Each of a toy robot's two wheels has a greased three-stage gear train in a moulded case. I need the partition between that case and the wheel housing. It closes the case, steadies the gears and carries the inner end of the steel axle.

The space for it is 1.3 mm thick. Positions (y, z) in mm from the axle:

- Axle: 2.5 thick, turning at 170 rpm. It ends 0.1 short of the partition's face on the case's side, with a chamfer of 0.25. The output gear beside the partition pushes it with 7 N at stall.
- First gear's pin: 1.5 thick, at −1.4, 21.2. Its tip ends in the partition, and the gear's end runs 0.2 from it.
- Second gear: at 0, 10. Its 6.4 wide shank passes through.
- Motor shaft: 2 thick, at 8.4, 19. It ends 0.2 short of the partition, but with its end play it may reach in.
- Screw bosses of the housing: 4.6 thick, at ±12.2, 11.6. They pass through.

The case has round rooms of radius 3.4, 8.9 and 9.9 about motor, first and second gear, with walls of 1.2. The housing's rim is 36.8 wide, from −10.7 to 21.6. Hair must stay out. 400,000 a year.

A steel axle turns in this plate, so I make it of acetal, which serves as the bearing itself and saves a bush at every wheel. The 7 N are shared with the housing's bore; even alone, on the 1.3 − 0.1 − 0.25 = 0.95 mm that bears, 7 / (2.5 × 0.95) = 2.9 MPa would be light.

It is a flat plate, 1.3 mm thick, and fills its space. Its outline is that of the housing with two lobes above it, for motor and first gear, each 1.2 mm larger in radius than the room that it covers. The second gear's room lies within the rim, so the plate closes both sides.

The holes follow their jobs. The axle runs in 2.66, with 0.16 of play. The first pin sits in 1.54, which holds its tip against the push of the teeth. The shank passes through 6.8, and the motor shaft may reach into 2.6, without touching. Two holes of 4.7 fit over the screw bosses and locate the plate.

The motor shaft's hole is blind, 0.7 deep from the case's side: a through hole would reach 0.4 past the outside of the housing's rim, and let hair into the case there. The floor that closes it is 0.6 thick, and the shaft can move 0.2 + 0.7 = 0.9 before it touches.

Everything lies along one direction, so a plain two-plate mould forms it.

The model, in OpenSCAD:

```openscad
// Gear plate.

$fn = 96;

BOSS_D = 4.6;
BLOCK_IN = 28.2;
BLOCK = [[0, -10.7], [16, -10.7, 1], [18.4, -6.5, 3], [18.4, 4, 2], [15.8, 6.5, 2], [15.8, 14.6, 3], [6.5, 21.6, 3], [0, 21.6]];
MODULE = 0.5;
STAGES = [[8, 32], [9, 36], [10, 30]];  // teeth of pinion and wheel, from the motor on: 48 to 1
MOTOR_AT = [8.4, 19];
PAN_RADII = [3.4, 8.9, 9.9];
CASE_WALL = 1.2;
PLATE_T = 1.3;
PIN_D = 1.5;
AXLE_D = 2.5;
RUN = 0.08;
CASE_SCREW = [12.2, 11.6];
MOTOR_SHAFT_D = 2;
SHAFT_PIT = 0.7;  // depth of the motor shaft's hole: right through, it would open the case outside the housing's rim
eps = 0.01;

// A closed outline from its right half.
function whole(half) = [
    for (k = [1 : len(half) - 2]) half[k],
    for (k = [len(half) - 2 : -1 : 1]) [-half[k][0], half[k][1], half[k][2]]
];

function xy(p) = [p[0], p[1]];
function unit(v) = v / norm(v);

// The arc that rounds the corner at p, between its neighbours a and b.
function corner(a, p, b, radius, steps = 24) =
    let (
        back = unit(a - p),
        on = unit(b - p),
        half = acos(back * on) / 2,
        middle = p + unit(back + on) * radius / sin(half),
        start = p + back * radius / tan(half) - middle,
        turn = sign(cross(-back, on)) * (180 - 2 * half)
    )
    [for (i = [0 : steps])
        let (t = turn * i / steps)
        middle + [start[0] * cos(t) - start[1] * sin(t), start[0] * sin(t) + start[1] * cos(t)]];

// A closed outline of lines with rounded corners.
module contour(points) {
    n = len(points);
    polygon([
        for (k = [0 : n - 1])
            each corner(xy(points[(k + n - 1) % n]), xy(points[k]), xy(points[(k + 1) % n]), points[k][2])
    ]);
}

// Motor, first pin, second pin and axle. The first pin lies one centre distance from each of its neighbours.
function gear_axes() =
    let (
        distances = [for (stage = STAGES) MODULE * (stage[0] + stage[1]) / 2],
        first = distances[0],
        second = distances[1],
        third = distances[2],
        across = norm(MOTOR_AT - [0, third]),
        turn = atan2(MOTOR_AT[1] - third, MOTOR_AT[0])
            + acos((pow(second, 2) + pow(across, 2) - pow(first, 2)) / (2 * second * across))
    )
    [MOTOR_AT, [second * cos(turn), third + second * sin(turn)], [0, third], [0, 0]];

module plate_outline() {
    axes = gear_axes();
    difference() {
        union() {
            offset(delta = -0.05) contour(whole(BLOCK));
            for (k = [0 : len(PAN_RADII) - 1])
                translate(axes[k]) circle(PAN_RADII[k] + CASE_WALL);
        }
        translate(axes[1]) circle(d = PIN_D + 0.04);
        translate(axes[2]) circle(PAN_RADII[0]);
        translate(axes[3]) circle(d = AXLE_D + 2 * RUN);
        for (side = [1, -1])
            translate([side * CASE_SCREW[0], CASE_SCREW[1]]) circle(d = BOSS_D + 0.1);
    }
}

// The lid of the gear case and the inner wall of the wheel housing.
module gear_plate() {
    translate([BLOCK_IN, 0, 0])
        rotate([90, 0, 90])
            difference() {
                linear_extrude(PLATE_T) plate_outline();
                // the blind hole for the motor shaft, from the case's side
                translate([MOTOR_AT[0], MOTOR_AT[1], -eps])
                    cylinder(h = SHAFT_PIT + eps, r = MOTOR_SHAFT_D / 2 + 0.3);
            }
}

gear_plate();
```
